- Pivot pin for the link between a pressure gauge's measuring tube and its gear sector; one at each end of the link, the same pin for both.
- Link: 0.5 thick, hole 1.0; the pin is fixed in it.
- Turning on the pin: at one end the sector's tail, 0.8 thick, at the other the tube's lug, 0.4 thick. Both have reamed eyes of 1.6.
- Room: 2.8 mm from the link's front face to the dial.
- Motion: a few tens of degrees, slow. The lever is 6 mm and gears multiply its angle by ten, so play counts; a hairspring takes up what remains.
- Dry, no lubrication.
- 400,000 a year, two in each gauge.

A stepped pin at 400,000 a year is a cold-heading job, in C260 brass, which is soft enough to be staked afterwards.

The shoulder is the bearing: 1.56 in the 1.6 eye. With both pivots that is 0.08 mm of play, or 0.08 / 6 rad x 10 = 7.6° at the pointer, which the hairspring can hold to one side.

The shoulder is 1.0 long. The 0.8 tail keeps 0.2 of end play and can't be clamped when the rivet is set; the thinner lug has 0.6.

The 1.0 tail passes through the link and is staked to a head 1.6 across and 0.4 high, which pulls the link against the shoulder's step. The formed head, 2.6 across and 0.5 high, overlaps the eye by 0.5 all round. On the dial's side it stands 1.5 from the link, within the 2.8.

CAD program (OpenSCAD, mm):

```openscad
// Link rivet. The shoulder is the pivot; the tail is staked over the link, which lies on z = 0.

$fn = 96;

PLAY = 0.04;
// height of the staked head; diameters of the tail and of its staked head
STAKE_H = 0.4;
PIN_D = 1;
PIN_HEAD = 1.6;
LINK_T = 0.5;
RIVET_HEAD = 2.6;
RIVET_HEAD_H = 0.5;
RIVET_L = 1;
RIVET_HOLE = 1.6;
RIVET_D = RIVET_HOLE - PLAY;

module link_rivet() {
    rotate_extrude()
        polygon([
            [0, -RIVET_HEAD_H - RIVET_L],
            [RIVET_HEAD / 2, -RIVET_HEAD_H - RIVET_L],
            [RIVET_HEAD / 2, -RIVET_L],
            [RIVET_D / 2, -RIVET_L],
            [RIVET_D / 2, 0],
            [PIN_D / 2, 0],
            [PIN_D / 2, LINK_T],
            [PIN_HEAD / 2, LINK_T],
            [PIN_HEAD / 2, LINK_T + STAKE_H],
            [0, LINK_T + STAKE_H]
        ]);
}

link_rivet();
```
